When a drone's spray boom is folded forward, the toothed spray disc at its tip parks beside a front landing leg. If the boom's lock isn't home, the boom can swing on and knock the disc against the leg. Put something on the leg that takes the knock.

The leg is a straight 34.925 mm aluminium tube, leaning about 15° from upright, with its foot toward the parked disc. Measured from the ground, the disc's rim passes it at a height of 236 to 244 mm. With the boom locked, the rim is about 23 mm from the bare tube and must stay clear. The leg's upper end is open during assembly. Sun, spray and washing; 40,000 a year.

A soft sleeve round the leg meets the disc from any direction and needs no alignment. It has one constant section, so I cut it from extruded EPDM tube rather than pay for a mould.

The bore is nominally 0.1 mm over the leg, but an extruded bore can be half a millimetre or more out either way. The sleeve is pushed down from the open end over wet adhesive, and stretches if it is tight. It is bonded in place with a flexible adhesive that suits EPDM and fills the gap if the sleeve is loose. At 45 mm outside diameter it has 5 mm of rubber to soften the knock, and a locked disc still clears it by about 18 mm.

It is 50 mm long. With its lower end 215 mm above the ground it reaches about 263 mm, both measured on the leg's axis. The lean lifts the side that faces the disc by about 6 mm, so the rim meets rubber with some 15 mm to spare below and 25 mm above.

The part in build123d (millimetres):

```python
"""Boom bumper. z = 0 at its lower end, 215 mm above the ground; z runs up along the leaning leg."""

from build123d import *

LEG_D = 34.925
BUMPER_D = 45
BUMPER_L = 50


def outline(points, r=0):
    """A sketch through (x, y) or (x, y, corner radius)."""
    with BuildSketch() as sketch:
        area = sum(p[0] * q[1] - q[0] * p[1] for p, q in zip(points, [*points[1:], points[0]]))
        Polygon(*[p[:2] for p in (points if area > 0 else points[::-1])], align=None)
        for p in points:
            if radius := p[2] if len(p) > 2 else r:
                fillet(sketch.vertices().sort_by_distance((p[0], p[1], 0))[0], radius)
    return sketch.sketch.face()


def spun(profile, at=Plane.XY):
    """A solid of revolution about z from (r, z) or (r, z, corner radius)."""
    return at * Solid.revolve(Plane.XZ * outline(profile), 360, Axis.Z).rotate(Axis.Z, 11)


def turn(profile, at=Plane.XY, mode=Mode.ADD):
    add(spun(profile, at), mode=mode)


def band(inner, outer, z0, z1):
    """The profile of a plain ring, by its diameters."""
    return [(inner / 2, z0), (outer / 2, z0), (outer / 2, z1), (inner / 2, z1)]


inner = LEG_D + 0.1
outer = BUMPER_D
high = BUMPER_L

with BuildPart() as ring:
    turn(band(inner, outer, 0, high))

result = ring.part
```
